Design the mount for a rubber buffer on a moving steel plate, 20 mm thick. The buffer is 40 mm across and 30 mm long, with an M8 stud 10 mm long, and it points along the plate's travel. When it meets a fixed stop, it is squeezed by 17 mm and the force is 8,600 N, straight back along its axis. The buffer's seat must stand square to the plate, and the plate ends 36 mm behind that seat. The fixed stop's edge passes 6 mm from the plate's face, so keep the buffer as close to the plate as you can without touching it. Position matters, since it sets the end of travel. Two per machine, 400 a year, in oil mist.

The buffer's radius is 20 mm, so an axis 22 mm above the plate leaves 2 mm of clearance at rest and the smallest lever. In the blow this clearance is lost: squeezed from 30 to 13 mm, the rubber swells to about 61 mm across on average, or 70 mm at mid-length if its ends keep their width, and presses on the plate. So the block as drawn misses the need to keep the buffer off the plate. The axis must rise to 37 mm, which makes the block 57 mm high, from 60 mm square, and its screws 15 mm longer. Until then the plate must be smooth there, without holes or screw heads. The mount is a block of S235 bright bar, 36 mm long to use all the plate behind the seat, 44 mm wide and 42 mm high, sawn from 50 mm square, milled to size with the seat square to the foot, drilled and blackened.

Screws alone could slip under 8,600 N. An 8 mm dowel, 26 mm behind the seat, takes the blow in shear: 8,600 / 50 = 171 MPa if the screws' friction gives no help. The pin is unhardened, so a collision test must confirm this. It also fixes the block's position.

The force tips the block about its rear edge with 8,600 × 0.022 = 189 N m. Two counterbored M6 screws stand towards the front, 22 mm from that edge, and take about 4.3 kN each. With the axis at 37 mm it is 8,600 × 0.037 = 318 N m and about 7.2 kN each, still less than the 9 kN or so to which an M6 of class 8.8 is tightened. They sit 14 mm either side of the M8 thread, which is 13 mm deep and ends well short of the dowel.

The model, in OpenSCAD:

```openscad
// Inner buffer lug.

$fn = 96;
eps = 0.01;

// M6 cap screws
CLEAR = 6.6;  // ISO 273, medium
COUNTERBORE = 11;  // DIN 974
SUNK = 7;

// M8 thread
THREAD = 8;
PITCH = 1.25;
TAP_DRILL = 6.8;

DOWEL_TIGHT = 7.98;

length = 36;
width = 44;
height = 42;
axis = 22;
screws = [[-14, -14], [-14, 14]];
pin = -26;


// Goes down from the origin, which lies on the drilled face.
module drilled(d, depth) {
    translate([0, 0, -depth])
        cylinder(d = d, h = depth + eps);
}

// A blind thread, drilled two pitches deeper.
module tapped(depth) {
    drilled(THREAD, depth);
    drilled(TAP_DRILL, depth + 2 * PITCH);
}

// For a cap screw whose head lies 1 below the face.
module counterbored(thickness) {
    drilled(CLEAR, thickness + eps);
    drilled(COUNTERBORE, SUNK);
}

// Its dowel takes the buffer's blow.
module lug() {
    difference() {
        translate([-length, -width / 2, 0])
            cube([length, width, height]);

        for (p = screws)
            translate([p[0], p[1], height])
                counterbored(height);

        translate([pin, 0, height])
            drilled(DOWEL_TIGHT, height + eps);

        translate([0, 0, axis])
            rotate([0, 90, 0])
                tapped(13);
    }
}

lug();
```
